Design the side arm that carries the free end of a sweeping roller and lets the brush out sideways.

- Datum: roller axis; x to the rear, z up.
- Pivot boss, 28 outside: (−190, 100). The arm swings up 11.5° about it.
- Cross tube to the opposite arm, 25 outside: (−65, 210), against the inner face.
- Lift shelf on the outer face: x −121 to −69, top at z 68. Its actuator pulls up to 1,000 N, 26 mm outboard.
- Brush: 160 diameter, 1.9 kg, drawn out past this arm.
- Removable bearing plate on the outer face: two 6 mm half-length grooved pins at (−81, 45) and (0, 92), two M5 hand screws at (−49, 85) and (49, 85).
- Dust and damp; 200 a year.

Everything here lies in one plane except the shelf, so a flat laser-cut plate does the job. S235 welds to the boss, tube and shelf. At 5 mm it also holds M5 threads, which saves separate nuts for the hand screws.

The outline is a taut line round the pivot, the front pin, the rear screw and the tube. Radii of 22, and 14 at the pin, leave metal round each of them.

A cut of 168 diameter on the roller axis gives the brush 4 mm all round. It breaks through the lower edge, so the plate becomes an arch over the brush. The pins keep at least 5 mm of metal to that cut. Their holes are drilled to 6 and need no reaming, because the pins' grooved halves hold by their ridges once pressed in. The pins set the bearing's position each time the plate goes back. The boss hole is 28.2. A 60 mm hole lies between pivot, tube and brush, clear of the shelf's weld.

CAD program (build123d, mm):

```python
"""Right sweep arm. The roller axis lies at x = -450, z = 80; the inner face is at y = 0, the outer one at y = 5."""

import math
from build123d import *

PLATE_T = 5
BOSS_D = 28
ARM_PIVOT = (-640, 180)
SWEEP_AT = (-450, 80)
SWEEP_R = 80
SWEEP_TUBE_AT = (-515, 290)
BRUSH_ROOM = {"Sweep": 4, "Scrub": 2}
IDLER_SCREWS = {"Sweep": [(-499, 165), (-401, 165)], "Scrub": [(146, 105), (250, 105)]}
IDLER_PINS, IDLER_PIN_D = {"Sweep": [(-531, 125), (-450, 172)], "Scrub": [(139, 27), (257, 27)]}, 6
CUT = Mode.SUBTRACT


def sin(degrees):
    return math.sin(math.radians(degrees))


def cos(degrees):
    return math.cos(math.radians(degrees))


def tan(degrees):
    return math.tan(math.radians(degrees))


def polar(r, degrees, centre=(0, 0)):
    return centre[0] + r * cos(degrees), centre[1] + r * sin(degrees)


def spot(axis, point, w):
    """A sketch point at w along the axis: x takes (y, z), y takes (x, z) and z takes (x, y)."""
    u, v = point[:2]
    return Vector({"x": (w, u, v), "y": (u, w, v), "z": (u, v, w)}[axis])


def outline(axis, points, w):
    """A closed sketch; a third number rounds that corner."""
    corners, runs = [spot(axis, p, w) for p in points], []
    for k, p in enumerate(corners):
        a, b = (corners[k - 1] - p).normalized(), (corners[(k + 1) % len(corners)] - p).normalized()
        r, half = (*points[k], 0)[2], a.get_angle(b) / 2
        runs.append([p + a * (r / tan(half)), p + (a + b).normalized() * (r / sin(half) - r), p + b * (r / tan(half))] if r else [p])
    arcs = [Edge.make_three_point_arc(*run) for run in runs if len(run) == 3]
    return Face(Wire(arcs + [Edge.make_line(a[-1], b[0]) for a, b in zip(runs, runs[1:] + runs[:1]) if (a[-1] - b[0]).length > 1e-6]))


def wrapped(*circles):
    """The outline round circles (u, v, r), given counter-clockwise."""
    normals = [math.degrees(math.atan2(b[1] - a[1], b[0] - a[0]) - math.acos((a[2] - b[2]) / math.dist(a[:2], b[:2]))) for a, b in zip(circles, circles[1:] + circles[:1])]
    points = []
    for (u, v, r), before, after in zip(circles, normals[-1:] + normals, normals):
        turn = (after - before) % 360
        parts = math.ceil(turn / 150)
        points += [(*polar(r / cos(turn / parts / 2), before + turn * (k + 0.5) / parts, (u, v)), r) for k in range(parts)]
    return points


def pad(axis, points, span, mode=Mode.ADD):
    extrude(outline(axis, points, span[0]), abs(span[1] - span[0]), dir=spot(axis, (0, 0), span[1] - span[0]).normalized(), mode=mode)


def rounds(axis, d, points, span, mode=Mode.ADD):
    with Locations(*[Plane(spot(axis, p, sum(span) / 2), z_dir=spot(axis, (0, 0), 1)) for p in points]):
        Cylinder(d / 2, abs(span[1] - span[0]), mode=mode)


def holes(axis, d, points, span=(-1300, 1300)):
    rounds(axis, d, points, span, CUT)


def brush_opening(kind, at, r):
    """The way out for a brush, with the holes for its idler plate's pins and thumb screws."""
    holes("y", 2 * (r + BRUSH_ROOM[kind]), [at])
    holes("y", 5, IDLER_SCREWS[kind])
    holes("y", IDLER_PIN_D, IDLER_PINS[kind])


def sweep_arm_holes():
    holes("y", BOSS_D + 0.2, [ARM_PIVOT])
    holes("y", 60, [(-545, 200)])
    holes("y", 10, [SWEEP_TUBE_AT])


with BuildPart() as arm:
    pad("y", wrapped((*ARM_PIVOT, 22), (*IDLER_PINS["Sweep"][0], 14), (*IDLER_SCREWS["Sweep"][1], 22), (*SWEEP_TUBE_AT, 22)), (0, PLATE_T))
    sweep_arm_holes()
    brush_opening("Sweep", SWEEP_AT, SWEEP_R)

result = arm.part
```
